Heights here are from the wall face, with the light switch at rest. The part is the white push button that a finger meets: it moves 4.5 mm inward through a collar whose window is 30.5 × 21.5 mm with 4.4 mm corners, ends flush with the collar's top at 11.5 mm, and must then stand on a steel frame at 1.52 mm, round an opening of 27.5 × 19.2 mm, which notches 14.8 mm wide in its short sides lengthen to 37.4 mm, and carry 100 N. Inside it sits a plunger 26.4 × 17.3 mm, its top at 14.5 mm, with two barbs on each long side, 12 mm apart and 3 mm wide, that reach 9.3 mm from the centre line and catch between 8 and 9.5 mm; dry rooms, 200,000 a year.

Flush at 11.5 mm after 4.5 mm of travel puts the face at 16 mm. The skirt is 10 mm deep, so that it meets the steel exactly at the end of that travel and the hand's force goes into the frame.

Outside it measures 29.9 × 20.8 mm at the rim and tapers 1° a side, which leaves 0.3 mm or more to the collar and lets it leave the mould. The wall is 1.5 mm throughout: it fills the space above the plunger, and puts the rim over the edge of the steel opening, with 0.8 mm of landing along each long side.

Four windows, 3.3 mm wide and 1.65 mm high, take the barbs. They lie below the collar's top, so nobody sees them. Two slides in the mould form them.

The material is flame-retardant white polycarbonate, tough enough for the snap and for a leaning thumb.

The model, in CadQuery:

```python
"""Button."""

import cadquery as cq

BUTTON_L, BUTTON_W, BUTTON_R, BUTTON_EDGE = 29.9, 20.8, 4.1, 0.6
BUTTON_Z = 16
BUTTON_WALL = 1.5
FRONT_DRAFT = 2
ROOT_R = 0.4
PLAY = 0.15
MOUNT_T = 1.52
STROKE = 4.5
CATCH_Z = 8
CATCH_W = 3
CATCH_H = 1.5
CATCH_PITCH = 12
BUTTON_H = BUTTON_Z - STROKE - MOUNT_T  # the skirt bottoms on the steel, so that a hand's full force passes the insert by


def rounded_block(length, width, radius, height):
    profile = cq.Sketch().rect(length, width).vertices().fillet(radius)
    return (
        cq.Workplane("XY", origin=(0, 0, BUTTON_Z - BUTTON_H))
        .placeSketch(profile)
        .extrude(height, taper=FRONT_DRAFT / 2)
    )


button = rounded_block(BUTTON_L, BUTTON_W, BUTTON_R, BUTTON_H).faces(">Z").edges().fillet(BUTTON_EDGE)
cavity = (
    rounded_block(
        BUTTON_L - 2 * BUTTON_WALL,
        BUTTON_W - 2 * BUTTON_WALL,
        BUTTON_R - BUTTON_WALL,
        BUTTON_H - BUTTON_WALL,
    )
    .faces(">Z")
    .edges()
    .fillet(ROOT_R)
)

# Windows for the plunger's barbs, below the collar
windows = (
    cq.Workplane("XZ", origin=(0, 0, CATCH_Z - PLAY))
    .rarray(CATCH_PITCH, 1, 2, 1)
    .rect(CATCH_W + 2 * PLAY, CATCH_H + PLAY, centered=(True, False))
    .extrude(BUTTON_W, both=True)
)

result = button.cut(cavity).cut(windows)
```
